Each vacuum-formed ABS cover on our ceiling-hung robot is screwed at its foot, but its top edge cannot be reached under a ceiling. There it should hang on to two steel pins and come free when the cover is lowered 12 mm.

The pins are 4 mm thick and point down 13.5 mm from a metal ledge. The cover's inner wall is 10.9 mm from the pin's axis, and upright. Forming misses the cover's height by up to 2 mm, and warmth adds 1 mm; the cover must neither jam against the ledge nor drop off. Design the piece that joins cover to pin. Nothing may show on the cover's outside. Someone may pull at the top edge with 100 N, shared by the two pins. The fitter guides the cover up blind. 1600 a year.

Nothing may show outside, so the piece is bonded to the inner wall. ABS on ABS bonds well and grows with the cover. It is a small block with a hole that slides up the pin.

The height follows from the travel. I leave 3 mm to the ledge for forming error and warmth; 10 mm of eye then uses the pin's 13.5 mm and leaves 0.5 mm over. Lowering the cover 12 mm frees it with 1.5 mm to spare; the tallest cover, when warm, needs 13.5 mm.

The hole is 4.5 mm, loose enough for two pins at once, and its upper mouth is countersunk to 6.5 mm, so it finds the pin blind. The foot is 16 mm wide and the nose 11, with rounded corners. A 50 N pull on the 16 x 10 mm bond is 0.3 MPa.

At 1600 a year I mill it from ABS plate. The shape is a plain outline with one hole, and a mould can wait until volumes grow.

CAD program (build123d, mm):

```python
"""Cover eye. Its foot is bonded inside a cover, in a jig; its pin's axis is the origin."""

import math
from build123d import *

COVER_X = 125
COVER_WALL = 2.6
COVER_PINS = [(111.5, -85), (111.5, 85)]
COVER_PIN = (4, 24)
EYE_HALF = (5.5, 8)
EYE_T = 10


def outline(corners, radius=0):
    """A polygon; a corner's third number is its own radius."""
    area = sum(a[0] * b[1] - a[1] * b[0] for a, b in zip(corners, [*corners[1:], corners[0]]))
    corners = list(corners if area > 0 else corners[::-1])
    with BuildSketch() as sketch:
        Polygon(*[c[:2] for c in corners], align=None)
        for x, y, *own in corners:
            if r := (own[0] if own else radius):
                fillet(sketch.vertices().sort_by_distance((x, y, 0))[0], r)
    return sketch.sketch


def slab(sketch, z0, z1, mode=Mode.ADD, taper=0, view=Plane.XY):
    """Extrudes a sketch from z0 to z1; with a taper it narrows on the way."""
    for faces in ([[f] for f in sketch.faces()] if taper else [sketch.faces()]):
        faces = [view.offset(z0) * f for f in faces]
        way = view.z_dir * math.copysign(1, z1 - z0)
        extrude([f if f.normal_at().dot(way) > 0 else -f for f in faces], amount=abs(z1 - z0), dir=way, taper=taper, mode=mode)


CLEARANCE = {2.5: 2.9, 3: 3.4, 4: 4.5, 5: 5.5, 6: 6.6, 8: 9}

(nose, half), foot = EYE_HALF, COVER_X - COVER_WALL - COVER_PINS[0][0]
with BuildPart() as eye:
    slab(outline([(-nose, -nose, 5), (foot, -half), (foot, half), (-nose, nose, 5)]), 0, EYE_T)
    with Locations((0, 0, EYE_T)):
        CounterSinkHole(CLEARANCE[COVER_PIN[0]] / 2, CLEARANCE[COVER_PIN[0]] / 2 + 1, EYE_T, 90)

result = eye.part
```
